On a rover's boom, a camera cradle must be held so that it can be tilted by hand from 10 to 50 degrees down, locked, and set again to the same angle. From the tilt axis, the boom's top face is 42 mm below; the boom is a 20 mm profile running rearward from right below the axis, with a slot for M5 nuts. The cradle's left end is flat, 49.4 mm from the centre, with a pin 10 mm across and 3 long on the axis. Its right end is flat at 50 mm, with M3 threads on the axis and 11 mm behind it; a sleeve 6 mm across and 6 long goes on the first. With the camera level, a pointer on this end stands straight above the axis, its tip about 23 mm up. A USB-C plug leaves that end 13 mm ahead of the axis. The camera sweeps a radius of 30 mm. Camera and cradle weigh about 0.1 kg; sun and dust are normal. One a year.

At 0.1 kg the load is slight, so one printed ASA part does the work of several brackets. Two 5 mm cheeks stand 100 mm apart on a 4.6 mm base. The base has two M5 holes 20 mm apart over the boom's slot, so it can't swivel, and the camera clears it by about 7 mm.

The left cheek has a groove open at the top, and the cradle's pin drops into it without a screw. The groove leaves only 1.7 mm of wall, so a 3 mm pad thickens the outside there.

The right cheek has a 6.6 mm hole for the sleeve. The sleeve is longer than the cheek is thick, so the pivot screw never locks. A curved slot at 11 mm radius takes the clamp screw, and its ends limit the tilt to 20 degrees either way. A wider one lets the plug swing. Marks every 10 degrees are sunk 0.6 mm into the inner face, for the cradle's pointer. There are ten, from 40 degrees up to 50 down: nine would end at 40 down and leave the 50 degree setting without one. The yoke is printed on its base, with supports.

The model, in CadQuery:

```python
"""Camera yoke."""

import math
import cadquery as cq

CLEARANCE = {2: 2.4, 2.5: 2.9, 3: 3.4, 4: 4.5, 5: 5.5}  # ISO 273 medium
LEAD_IN = 0.5
GAP = 0.3  # between cut, bent or printed pieces
CAMERA_TILT, TILT_RANGE = 30, 20
PROFILE = 20
OUTRIGGER_Z = 295
TILT_Z = 347
YOKE_IN, YOKE_T, YOKE_CHEEK, YOKE_R, YOKE_PAD = 50, 5, (78, 72), 20, 3
YOKE_BASE_Y, YOKE_BASE_T, YOKE_SCREWS = (-12, 40), 4.6, (12, 32)
YOKE_FOOT = OUTRIGGER_Z + PROFILE / 2 - TILT_Z
CAMERA_PORT_Y = -13
CRADLE_R = 17
TRUNNION = (10, 3)
CLAMP_R = 11
TICK_STEP = 10
TILT_SLEEVE = (6, 6)


def mirrored(points):
    """The points and their mirror images in u, once round."""
    return [*points, *[(-p[0], *p[1:]) for p in points[::-1]]]


def arc_slot(plane, radius, start, end, width):
    """A closed round-ended slot along an arc about the plane's origin."""

    def at(r, angle, along=0):
        a = math.radians(angle)
        return (r * math.cos(a) - along * math.sin(a), r * math.sin(a) + along * math.cos(a))

    half, middle = width / 2, (start + end) / 2
    return (
        plane.moveTo(*at(radius + half, start))
        .threePointArc(at(radius + half, middle), at(radius + half, end))
        .threePointArc(at(radius, end, half), at(radius - half, end))
        .threePointArc(at(radius - half, middle), at(radius - half, start))
        .threePointArc(at(radius, start, -half), at(radius + half, start))
        .close()
    )


out = YOKE_IN + YOKE_T
foot = [(YOKE_BASE_Y[0], YOKE_FOOT), (YOKE_BASE_Y[1] - 10, YOKE_FOOT), (YOKE_BASE_Y[1] - 10, 0), (YOKE_BASE_Y[0], 0)]
cheek = (
    cq.Workplane("YZ")
    .rect(*YOKE_CHEEK)
    .extrude(YOKE_T)
    .edges("|X")
    .fillet(YOKE_R)
    .union(cq.Workplane("YZ").polyline(foot).close().extrude(YOKE_T))
)

# raised pad over the trunnion's groove
pad = (
    cq.Workplane("YZ", origin=(out, 0, 0))
    .rect(YOKE_CHEEK[0] - 4, YOKE_CHEEK[1] - 4)
    .extrude(YOKE_PAD)
    .edges("|X")
    .fillet(YOKE_R + 6)
    .faces(">X")
    .edges()
    .chamfer(YOKE_PAD - LEAD_IN)
)

base = [(out, YOKE_BASE_Y[0]), (out, YOKE_BASE_Y[1] - 10), (YOKE_IN, YOKE_BASE_Y[1] - 10), (PROFILE, YOKE_BASE_Y[1])]
yoke = (
    cq.Workplane("XY", origin=(0, 0, YOKE_FOOT))
    .polyline(mirrored(base))
    .close()
    .extrude(YOKE_BASE_T)
    .union(cheek.translate((YOKE_IN, 0, 0)))
    .union(cheek.translate((-out, 0, 0)))
    .union(pad)
)

# the cradle's trunnion drops in from above
groove_width = TRUNNION[0] + 2 * GAP
yoke = yoke.cut(
    cq.Workplane("YZ", origin=(YOKE_IN, 0, 0))
    .center(0, YOKE_CHEEK[1] / 2)
    .slot2D(YOKE_CHEEK[1] + groove_width, groove_width, 90)
    .extrude(TRUNNION[1] + GAP)
)

outside = cq.Workplane("YZ", origin=(-out, 0, 0))
sleeve = outside.circle(TILT_SLEEVE[0] / 2 + GAP).extrude(YOKE_T)
yoke = yoke.cut(sleeve)

# clamp screw
clamp = arc_slot(
    cq.Workplane("YZ", origin=(-out, 0, 0)),
    CLAMP_R,
    CAMERA_TILT - TILT_RANGE + 1,
    CAMERA_TILT + TILT_RANGE - 1,
    CLEARANCE[3],
).extrude(YOKE_T)
yoke = yoke.cut(clamp)

# camera plug
plug = arc_slot(
    cq.Workplane("YZ", origin=(-out, 0, 0)),
    1 - CAMERA_PORT_Y,
    138 + CAMERA_TILT,
    222 + CAMERA_TILT,
    13,
).extrude(YOKE_T)
yoke = yoke.cut(plug)

# tilt scale, from 40 degrees up to 50 down
yoke = yoke.cut(
    cq.Workplane("YZ", origin=(-YOKE_IN, 0, 0))
    .polarArray(CRADLE_R + 11, 90 - 4 * TICK_STEP, TICK_STEP, 10, fill=False)
    .rect(7, 1)
    .extrude(-0.6)
)

yoke = yoke.cut(
    cq.Workplane("XY", origin=(0, 0, YOKE_FOOT))
    .pushPoints([(0, y) for y in YOKE_SCREWS])
    .circle(CLEARANCE[5] / 2)
    .extrude(YOKE_BASE_T)
)

result = yoke
```
